- Under a bearing heater, a sheet-steel channel stores two loose iron yokes behind an end door. This part takes the thumb screw that keeps the door shut.
- Datum: the channel's outer front face, its underside and its door end.
- The front wall is 2.5 mm thick. The closed door's inner face is 0.6 mm beyond the channel's end.
- The M4 screw sits 11.5 mm back and 20 mm up. It enters a blind rivet nut with a 6 mm body and a head 9 mm wide and 1 mm thick, on which the door closes.
- The yokes slide out past this part. A guide for them has its face 20.1 mm back.
- With the heater stood on its door end, yokes of 1.6 and 0.71 kg press on the door 24 and 57 mm from its hinge. The screw, 77.5 mm from the hinge, holds (15.7 × 24 + 7.0 × 57)/77.5 = 10 N.
- 500 a year.

The screw needs a thread just inside the door, and the yokes need a free way out beside it. A flat tab standing out from the front wall gives both.

It is laser cut from 2.5 mm DC01, like the channel it is welded to, and coated with it. It reaches 17 mm from the wall and so ends 0.6 mm short of the guide's face: a yoke drawn along the guide cannot catch on it. The hole's centre is 9 mm from the wall, which leaves 4.5 mm between the wall and the nut's head. The hole is 6.2 mm wide, as the coating takes about 0.2 mm.

The load hardly matters. At the 16 mm high root, 10 N × 9 mm / 16.7 mm³ = 5.4 MPa. The free corners are rounded to 4 mm.

CAD program (CadQuery, mm):

```python
"""Door lug.

The origin is on the hole's axis, in the face towards the door.
x runs into the channel, y back from its front wall, and z up.
"""

import cadquery as cq

TRAY_T = 2.5  # sheet of the lug and the channel
COAT_ROOM = 0.2  # what the powder coat takes from a hole
RIVET_NUT_D = 6 + COAT_ROOM
DOOR_LUG_L, DOOR_LUG_W, DOOR_LUG_HOLE = 17, 16, 9

lug = (
    cq.Workplane("YZ")
    .moveTo(DOOR_LUG_L / 2 - DOOR_LUG_HOLE, 0)
    .rect(DOOR_LUG_L, DOOR_LUG_W)
    .extrude(TRAY_T)
    .edges("|X and >Y")
    .fillet(4)
    .faces(">X")
    .workplane(origin=(0, 0, 0))
    .hole(RIVET_NUT_D)
)

result = lug
```
